Inside a drone's port wing, a straight inner spar meets an outer spar that rises by 0.6°. This part joins them.

- Datum: the point where both axes cross. Outboard is positive.
- The inner spar is a tube with a 25 mm bore that ends at +61 mm. Another tube fills its bore up to -60.5 mm.
- The outer spar is 20 mm outside with a 17 mm bore, and may enter as far as -55 mm.
- A rear spar, 11.9 mm across, runs parallel to the inner one, 88 mm behind and 2.5 mm lower, and ends at +68 mm. The 2.5 mm is plumb; square to the wing's chord, which is pitched nose up by 0.5°, it is 1.7 mm.
- A servo lead with its plug, 9.5 mm across, passes 66 mm behind the main spar.
- The skins leave 34.9 mm of height at the main spar and 22.8 mm at the rear one. They must slide past freely.
- Bending at the joint: 110 N m.
- 50 a year.

A bore tilted by 0.6° to its own outside would be awkward to machine, but costs nothing in powder-printed PA12. The body is 24.7 mm across with a 20.3 mm bore, both with room for adhesive. Because the axes cross near its middle, the tilt takes only about 0.6 mm from the 2.2 mm wall at either end.

Length keeps the nylon lightly loaded. Over 119 mm of engagement, 110 N m presses with 6 × 110,000 / (20 × 119²) = 2.3 MPa. A 5 mm step at the inner end stops the outer spar, with a 15 mm hole through it.

A flange, just under 3 mm thick, stops against the end of the inner spar. It reaches back to the rear spar, whose 12.2 mm hole sets the direction of the tilt. It stays clear of both skins, so they can slide. A 48 x 14 mm slot passes the servo lead.

The model, in build123d:

```python
"""Port spar bush.

x runs outboard along the outer spar from the wing's root seam, y aft, and z up from the wing's chord plane.
The brief's datum, where the spars' axes cross, lies at about (380, 20, 4.2).
"""

import math
from functools import cache
from build123d import *

BOND = 0.15
SLIP = 0.3  # play on the diameter of a printed bore
ROOT_X, ROOT_Z, DIHEDRAL, INCIDENCE = 144, 297, 0.6, 0.5
PANEL = 1317  # root seam to the winglet, which is printed and bonded on
WING_ROOT = (-116, 208, 43)  # leading edge, trailing edge, thickness
WING_TIP = (-37, 191, 25)
CAMBER, EDGE = 0.018, 1.2  # share of the chord; thickness of a trailing edge
WING_SKIN = 0.9
MAIN_TUBE, REAR_TUBE = (20, 305, 28, 25), (108, 302.5, 15, 12)
REAR_SPAR = (11.9, 10, 60, 592)
SPAR_Z, BUSH, BUSH_FLANGE = 4.2, (320, 441), (3, -6, 122)  # the flange: thickness, front and rear edge
OUTER_SPAR = (20, 17, 325, 1010)
DUCT = (69, 5, 48, 14)
WING = Pos(ROOT_X, 0, ROOT_Z) * Rot(0, -DIHEDRAL, 0) * Rot(-INCIDENCE, 0, 0)


def blend(a, b, share):
    return tuple(u + (v - u) * share for u, v in zip(a, b))


def shifted(line, by):
    """A plane line of points, moved square to itself toward its right hand."""
    out = []
    for k, (u, v) in enumerate(line):
        (u0, v0), (u1, v1) = line[max(k - 1, 0)], line[min(k + 1, len(line) - 1)]
        step = math.hypot(u1 - u0, v1 - v0)
        out.append((u + by * (v1 - v0) / step, v - by * (u1 - u0) / step))
    return out


def curve(points, closed=False):
    return Edge.make_spline([Vector(p) for p in points], periodic=closed, parameters=list(range(len(points) + closed)))


def shut(points):
    """A smooth line through the points, closed by a straight one."""
    return Wire([curve(points), Edge.make_line(points[-1], points[0])])


def foil(lead, trail, thick, side, camber=0.0, inset=0.0, end=1.0, count=14):
    """Points (y, z) from nose to tail along the upper (1) or lower (-1) face of a four-digit aerofoil."""
    fine = []
    for k in range(count * 10 + 1):
        u = end * (k / count / 10) ** 2
        half = 5 * thick * (0.2969 * math.sqrt(u) - 0.126 * u - 0.3516 * u ** 2 + 0.2843 * u ** 3 - 0.1036 * u ** 4) + EDGE / 2 * u
        mean = camber * (trail - lead) * (1 - ((u - 0.4) / (0.4 if u < 0.4 else 0.6)) ** 2)
        fine.append((lead + u * (trail - lead), mean + side * half))
    return [(lead + inset, 0), *shifted(fine, side * inset)[10::10]]


def foil_loop(*sizes, **more):
    """Once round an aerofoil: from the tail over its back to the nose, and underneath to the tail."""
    return foil(*sizes, 1, **more)[:0:-1] + foil(*sizes, -1, **more)


def foil_wire(x, *sizes, **more):
    return shut([(x, y, z) for y, z in foil_loop(*sizes, **more)])


def wing_row(x):
    return blend(WING_ROOT, WING_TIP, x / PANEL)


def wing_body(x0, x1, inset=0.0, end=1.0):
    return Solid.make_loft([foil_wire(x, *wing_row(x), camber=CAMBER, inset=inset, end=end) for x in (x0, x1)], ruled=True)


def block(xs, ys, zs):
    return Solid.make_box(xs[1] - xs[0], ys[1] - ys[0], zs[1] - zs[0], Plane((xs[0], ys[0], zs[0])))


def peg(d, a, b):
    return Solid.make_cylinder(d / 2, (Vector(b) - Vector(a)).length, Plane(a, z_dir=Vector(b) - Vector(a)))


def dowel(d, a, b, lead=0.8):
    """A peg with a lead-in at b."""
    long = math.dist(a, b)
    return Plane(a, z_dir=Vector(b) - Vector(a)).location * spin((0, 0), (d / 2, 0), (d / 2, long - lead), (d / 2 - lead, long), (0, long))


def socket(d, a, b, lead=0.6):
    """A bore to b, with a lead-in at its mouth a."""
    long = math.dist(a, b)
    return Plane(a, z_dir=Vector(b) - Vector(a)).location * spin((0, -1), (d / 2 + lead, -1), (d / 2 + lead, 0), (d / 2, lead), (d / 2, long), (0, long))


def spin(*corners):
    """A profile of radii and heights, turned about z."""
    return Solid.revolve(Face(Wire.make_polygon([(r, 0, z) for r, z in corners])), 360, Axis.Z)


def cut(*solids):
    add(list(solids), mode=Mode.SUBTRACT)


def keep(solid):
    add(solid, mode=Mode.INTERSECT)


def cross_tube(tube, d, x0, x1, form=peg):
    """A tube that runs straight across the aircraft, in the wing's frame."""
    return WING.inverse() * form(d, (ROOT_X + x0, *tube[:2]), (ROOT_X + x1, *tube[:2]))


def handed(make):
    """Gives a port piece's function a first argument: side 1 is the piece as drawn, side -1 its mirror image."""
    port = cache(make)

    def either(side, *which):
        drawn = port(*which)
        if side > 0:
            return drawn
        with BuildPart() as starboard:
            add(drawn)
            mirror(about=Plane.YZ, mode=Mode.REPLACE)
        return starboard.part
    return either


RIB_INSET = WING_SKIN + BOND


@handed
def make_spar_bush():
    """Sets the outer spar into the inner one at the angle of the dihedral; its flange stops on the inner spar and is clocked by the rear one."""
    (x0, x1), (thick, front, rear) = BUSH, BUSH_FLANGE
    with BuildPart() as bush:
        add(wing_body(x1 + BOND, x1 + thick, RIB_INSET + SLIP, 0.9))
        keep(block((x0, x1 + thick + 1), (front, rear), (-30, 30)))
        add(cross_tube(MAIN_TUBE, MAIN_TUBE[3] - SLIP, x1 + 1, x0, dowel))
        cut(socket(OUTER_SPAR[0] + SLIP, (x1 + thick, MAIN_TUBE[0], SPAR_Z), (OUTER_SPAR[2], MAIN_TUBE[0], SPAR_Z)))
        cut(peg(OUTER_SPAR[1] - 2, (x0 - 2, MAIN_TUBE[0], SPAR_Z), (x1, MAIN_TUBE[0], SPAR_Z)), cross_tube(REAR_TUBE, REAR_SPAR[0] + SLIP, x1, x1 + thick + 1, socket))
        with BuildSketch(Plane.YZ.offset(x1)):
            with Locations((DUCT[0], SPAR_Z)):
                SlotOverall(*DUCT[2:])
        extrude(amount=thick + 1, mode=Mode.SUBTRACT)
    return bush.part


result = make_spar_bush(1)
```
